A wheeled ball machine has a telescopic handle on its back. This bracket holds the feet of the handle's two outer tubes. Datum: the machine's flat back, x from its middle, heights along the tubes from the back's lower edge.
- Tubes: aluminium, 26 × 20 mm with 4 mm corners, the long side across. Their axes are at x = ±63 mm, 14 mm out from the back, and they end at height 3 mm.
- Fixing: M5 screws into nuts behind the back, at x = ±33 mm, height 20 mm.
- Pulling the machine along puts about 200 N across the pair of tubes here.
- When the handle is pushed in, the next stage lands inside the tubes' feet, on a foot of 23.6 × 17.6 mm in each; allow 200 N downward.
- Rain runs down inside the tubes and must get out.
- It is in plain sight. We need 3,000 a year.

Two deep sockets joined by a bar, in plain sight and 3,000 times a year: that suits an ABS moulding. One piece also fixes the tubes' spacing.

Each socket is 38 × 32 mm outside and closed below by a 3 mm floor. The tube stands on that floor, and so does the next stage when it is pushed in. A 14 × 8 mm hole in it lets the water inside the tube out. Rain also falls into the open spaces between tube and socket, though, and from there it could only seep out under the tube's end. A groove in the floor, 3 mm wide and 1 mm deep, therefore leads from each of these spaces to the hole.

A solid block round the tube would sink and cool slowly, so the socket has 2.4 mm walls, 3.5 mm toward the machine, and ribs seat the tube. Draft thickens these ribs by 0.7 mm on the way down: from 1.6 mm at the mouth they would reach 2.3 mm at the floor, almost as thick as the wall, and would be likely to show outside as sink marks. They are therefore 0.8 mm thick at the mouth, which gives 1.5 mm at the floor. The radii at their roots are at most 0.5 mm, because larger ones would gather plastic behind the visible wall again. Draft narrows the seat from 0.45 mm of play a side at the mouth to about 0.1 mm at the floor. The tube therefore drops in easily and still stands without rattling.

The bar is 4 mm thick, lies flat on the machine's back and carries both screws. A ledge that stands 5 mm proud of it stiffens its upper edge, and its lower edge is arched.

The model, in CadQuery:

```python
"""Lower handle bracket. y = 0 is the plane of the tubes' axes, 14 mm out from the machine's back, and y points away from the machine; z is the height along the tubes."""

import cadquery as cq

TUBE_X = 63
TUBE_OUT = 14
OUTER = (26, 20, 4)
LOWER_BRACKET = (0, 36)
BRACKET_SCREW_X = 33
BRACKET_SCREW_H = (20, 317)
BRACKET_BAR = 4
TUBE_SOCKET, SOCKET_WALL, SOCKET_RIB, BAR_ARCH = (38, 32, 6), 2.4, 0.8, (80, 9)  # ribs seat each tube in its socket, and draft thickens them toward the floor; span and rise of the arch under the lower bar
DRAIN = (14, 8, 3)  # in the floor of each lower socket
GROOVE, GROOVES = (3, 1), [(0, 15), (37, 17.5), (90, 13), (143, 17.5), (180, 15)]  # width and depth; angle of each and its reach from the tube's axis, into the open space beyond the tube

SIDES = (-1, 1)


def rounded(section, grow=0):
    return (
        cq.Sketch()
        .rect(section[0] + 2 * grow, section[1] + 2 * grow)
        .vertices()
        .fillet(section[2] + grow)
        .reset()
    )


def drafted(shape, point, depth, taper):
    """Extrudes a sketch down from a point, with draft."""
    return cq.Workplane("XY", origin=point).placeSketch(shape).extrude(-depth, taper=taper)


CLEAR = {3: 3.4, 4: 4.5, 5: 5.5, 6: 6.6, 8: 9}
SOCKET_Y = TUBE_SOCKET[1] / 2 - TUBE_OUT


def socket_cells():
    """The inside of a socket: the tube's seat, three cells behind it and one on each side."""
    x, back = TUBE_SOCKET[0] / 2 - SOCKET_WALL, TUBE_SOCKET[1] - TUBE_OUT - SOCKET_WALL
    pitch = (2 * x + SOCKET_RIB) / 3
    corner = TUBE_SOCKET[2] - SOCKET_WALL  # the socket's own corners
    root = 0.5  # small, so that the ribs' roots stay thin
    width = pitch - SOCKET_RIB
    front = back - 1 - SOCKET_RIB

    middle = cq.Sketch().push([(0, back - 5.5)]).rect(width, 11).reset().vertices().fillet(root).reset()
    left = (
        cq.Sketch()
        .push([(-pitch, back - 5.5)])
        .rect(width, 11)
        .reset()
        .vertices("<X and >Y")
        .fillet(corner)
        .reset()
        .vertices(">X or <Y")
        .fillet(root)
        .reset()
    )
    right = (
        cq.Sketch()
        .push([(pitch, back - 5.5)])
        .rect(width, 11)
        .reset()
        .vertices(">X and >Y")
        .fillet(corner)
        .reset()
        .vertices("<X or <Y")
        .fillet(root)
        .reset()
    )
    sides = (
        cq.Sketch()
        .push([(0, back - 11 - SOCKET_RIB - front / 2)])
        .rect(2 * x, front)
        .reset()
        .vertices("<Y")
        .fillet(corner)
        .reset()
        .vertices(">Y")
        .fillet(root)
        .reset()
    )
    return [rounded(OUTER, 0.45), left, middle, right, sides]


screw_h = BRACKET_SCREW_H[0]
closed, mouth = LOWER_BRACKET
depth, bar = mouth - closed, 2 * TUBE_X - TUBE_SOCKET[0]

bracket = cq.Workplane("XY")
for side in SIDES:
    socket = drafted(rounded(TUBE_SOCKET), (side * TUBE_X, SOCKET_Y, mouth), depth, 0.6)
    bracket = bracket.add(socket.faces("<Z").edges().fillet(2.5))
bracket = bracket.combine()

for y, size, run in ((BRACKET_BAR / 2 - TUBE_OUT, (bar + 12, BRACKET_BAR), depth - 6), (5 - TUBE_OUT, (bar + 4, 8), 3)):  # bar and its stiffening ledge
    bracket = bracket.union(drafted(rounded((*size, 0.5)), (0, y, mouth), run, 0.6))

bracket = bracket.cut(
    cq.Workplane("XZ", origin=(0, 0, closed + 6))
    .ellipse(BAR_ARCH[0] / 2, BAR_ARCH[1])
    .extrude(2 * TUBE_OUT)
)

for side in SIDES:
    for cell in socket_cells():
        bracket = bracket.cut(drafted(cell, (side * TUBE_X, 0, mouth), depth - 3, 0.6))
    bracket = bracket.cut(
        cq.Workplane("XY", origin=(side * TUBE_X, 0, closed)).placeSketch(rounded(DRAIN)).extrude(4)
    )
    for angle, reach in GROOVES:  # from the open spaces round the tube to the drain
        bracket = bracket.cut(
            cq.Workplane("XY", origin=(side * TUBE_X, 0, closed + 3 - GROOVE[1]))
            .transformed(rotate=(0, 0, angle))
            .box(reach, GROOVE[0], 2 * GROOVE[1], centered=(False, True, False))
        )

bracket = bracket.cut(
    cq.Workplane("XZ", origin=(0, -TUBE_OUT, screw_h))
    .pushPoints([(s * BRACKET_SCREW_X, 0) for s in SIDES])
    .circle(CLEAR[5] / 2)
    .extrude(6, both=True)
)

result = bracket
```
